On top of a robot's elbow sits an air valve, and beside it starts a hose that arches over to the gripper. One bracket should carry both. It stands on a level pad with two M5 threads 28 mm apart; their midpoint is the datum and their line runs along the forearm. The valve's back is upright and parallel to that line, 22 mm to one side. Its two M3 screws are 26 mm apart, centred 60 mm back and 74 mm up, and its body is 48 × 28 mm. The hose is held by a P-clip on the same face as the valve, with its M4 screw 37 mm back and 118 mm up. The swinging hose pulls on the clip with up to 20 N. Splashed coolant is normal. We build 300 a year.

Valve and clip share one upright plane and the pad is level, so a single bend is enough. The blank is laser-cut from 3 mm S355, bent at a 3 mm inside radius, tapped in a jig and zinc-plated.

The foot is 72 mm wide. From it the upright runs back in a sloping web to the valve and then narrows to a neck that rises to the clip. 

The hose's pull of 20 N bends the foot's fold with 20 × 118 = 2,360 N·mm, or 22 MPa over 72 × 3 mm. The neck is 18 mm wide beside the valve's upper edge, where 20 × 32 = 640 N·mm gives 24 MPa. Both are small for S355, so 3 mm is chosen for its threads: six turns of M3 and four of M4, with no nuts behind.

The bracket is screwed down first and the valve follows, which keeps the foot's screws easy to reach.

The model, in CadQuery:

```python
"""Valve bracket."""

import math
import cadquery as cq

CLEARANCE = {3: 3.4, 4: 4.5, 5: 5.5, 6: 6.6, 8: 9, 10: 11, 16: 18}

BRACKET_SCREW_PITCH = 28
BRACKET_SCREWS = [(side * BRACKET_SCREW_PITCH / 2, 0) for side in (1, -1)]

WRAP_CLIP_BORE, WRAP_CLIP_WALL = 15, 1.5
WRAP_CLIP_SCREW = WRAP_CLIP_BORE / 2 + WRAP_CLIP_WALL + 6  # from the clip's middle, toward +x
VALVE_SHEET, VALVE_BEND, VALVE_FOOT, VALVE_CORNER = 3, 3, (-10, 22), 4  # the foot reaches from its free edge to the upright
VALVE_CENTRE = (-60, 74)
VALVE_HOLES = 26
VALVE_FLAG = [(34, 0), (34, 58), (-38, 58), (-38, 104), (-30, 112), (-30, 125), (-56, 125), (-56, 86), (-82, 86), (-82, 58), (-38, 26), (-38, 0)]
VALVE_SCREWS = [(VALVE_CENTRE[0] + side * VALVE_HOLES / 2, VALVE_CENTRE[1]) for side in (1, -1)]
VALVE_WALL = cq.Workplane("XZ", origin=(0, VALVE_FOOT[1], 0))
WRAP_X = 8  # from the valve's middle
WRAP_CLIP_SEAT = (VALVE_CENTRE[0] + WRAP_X, 118)

outer, start = VALVE_BEND + VALVE_SHEET, VALVE_FOOT[1] - VALVE_BEND
left, right = VALVE_FLAG[-1][0], VALVE_FLAG[0][0]
diagonal = math.sqrt(0.5)

# The foot with its bend
foot = (
    cq.Workplane("YZ", origin=(left, 0, 0))
    .moveTo(VALVE_FOOT[0], 0)
    .lineTo(start, 0)
    .threePointArc((start + outer * diagonal, outer - outer * diagonal), (start + outer, outer))
    .lineTo(start + VALVE_BEND, outer)
    .threePointArc((start + VALVE_BEND * diagonal, outer - VALVE_BEND * diagonal), (start, VALVE_SHEET))
    .lineTo(VALVE_FOOT[0], VALVE_SHEET)
    .close()
    .extrude(right - left)
    .edges("|Z")
    .fillet(VALVE_CORNER)
)

# The upright, from the top of the bend up
flag = (
    cq.Workplane("XZ", origin=(0, VALVE_FOOT[1] + VALVE_SHEET, 0))
    .polyline([(x, max(z, outer)) for x, z in VALVE_FLAG])
    .close()
    .extrude(VALVE_SHEET)
    .edges("|Y")
    .filter(lambda e: e.Center().z > outer + 1)
    .fillet(VALVE_CORNER)
)

result = (
    foot.union(flag)
    # clip
    .copyWorkplane(VALVE_WALL)
    .pushPoints([(WRAP_CLIP_SEAT[0] + WRAP_CLIP_SCREW, WRAP_CLIP_SEAT[1])])
    .hole(4, VALVE_SHEET)
    # foot
    .copyWorkplane(cq.Workplane("XY", origin=(0, 0, VALVE_SHEET)))
    .pushPoints(BRACKET_SCREWS)
    .hole(CLEARANCE[5], VALVE_SHEET)
    # valve
    .copyWorkplane(VALVE_WALL)
    .pushPoints(VALVE_SCREWS)
    .hole(3, VALVE_SHEET)
)
```
